This is the cap that a user presses to start or stop a window cleaning robot. Measure heights from the top of the circuit board below it, on the button's axis. A tactile switch on the board has a 3.5 mm plunger that ends at 7.0 mm, clicks after 0.25 mm and needs 3.5 N. Its body and legs reach 5.3 mm from the axis. A silicone disc, 4.6 mm across and 2 mm thick, lies between plunger and cap. The surrounding bezel has a 12.3 mm hole from 8.1 to 11.4 mm high. Below that it widens to 14.5 mm, and to 14.8 mm at the board. A push of 100 N must not break the switch, and the cap mustn't fall out. Yearly need: 60,000.

A 100 N push is nearly thirty times what the switch needs, so the cap needs its own stop. A skirt reaches down round the switch and ends 0.8 mm above the board. The switch uses 0.25 mm of that stroke, and the silicone disc gives way for the other 0.55 mm. Then the skirt stands on the board. At 2.65 N per mm and a 1.15 mm lever, the 1.2 mm step above the skirt sees 13 MPa, little for ABS.

The cap is 12 mm across in the 12.3 mm hole. The skirt is wider, and its shoulder catches under the bezel after 0.3 mm of play, so the cap can't come out. Its top lies 0.3 mm below the bezel's rim, which guards against a chance knock.

A small collar inside grips the disc 0.3 mm tight over 1 mm of its thickness, so that cap and disc go in together. All hollows open downward, and a plain two-part mould forms them.

CAD program (build123d, mm):

```python
"""Button, upright on its axis; the circuit board's top, the brief's zero, lies at Z = 56.1."""

import functools
from build123d import *

WALL = 2
PCB = 1.6
DECK_Z = 67
BUTTON_D = 12
FIELD_Z = 66.2
BOARD_Z = 54.5
BOARD_TOP = BOARD_Z + PCB
KEY_H = 7
BUTTON_PLAY, BUTTON_STROKE, CUSHION_D, CUSHION_T = 0.3, 0.8, 4.6, 2  # the cushion takes up the stroke past the switch's click


def section(points, plane=Plane.XZ):
    """A closed outline; a third number rounds that corner."""
    with BuildSketch(plane) as sketch:
        Polygon(*[p[:2] for p in points], align=None)
        for x, y, r in (p for p in points if len(p) == 3):
            fillet(sketch.vertices().sort_by_distance((x, y))[0], r)
    return sketch.sketch


def turned(points, arc=360):
    """An (r, z) outline revolved about Z."""
    with BuildPart() as part:
        revolve(section(points, Plane.XZ.rotated((0, 0, -arc / 2 if arc < 360 else 0))), Axis.Z, arc)
    return part.part


@functools.cache
def make_button():
    r, top, flange, foot = BUTTON_D / 2, DECK_Z + 0.2, FIELD_Z - WALL - BUTTON_PLAY, BOARD_TOP + BUTTON_STROKE  # the top lies below the bezel, and the skirt stops on the board
    grip, seat = CUSHION_D / 2 - 0.15, BOARD_TOP + KEY_H + CUSHION_T
    with BuildPart() as button:
        add(turned([(0, top), (r - 0.06, top, 0.8), (r, flange), (r + 1, flange), (r + 1.12, foot), (r + 0.05, foot), (r - 0.1, flange - 1.2), (r - 1.3, flange - 1.2), (r - 1.4, top - 1.5),
                    (grip + 1.2, top - 1.5), (grip + 1.15, seat - 1.2), (grip + 0.2, seat - 1.2), (grip, seat - 1), (grip, seat), (1.2, seat), (1.15, top - 1.5), (0, top - 1.5)]))
    return button.part


result = make_button()
```
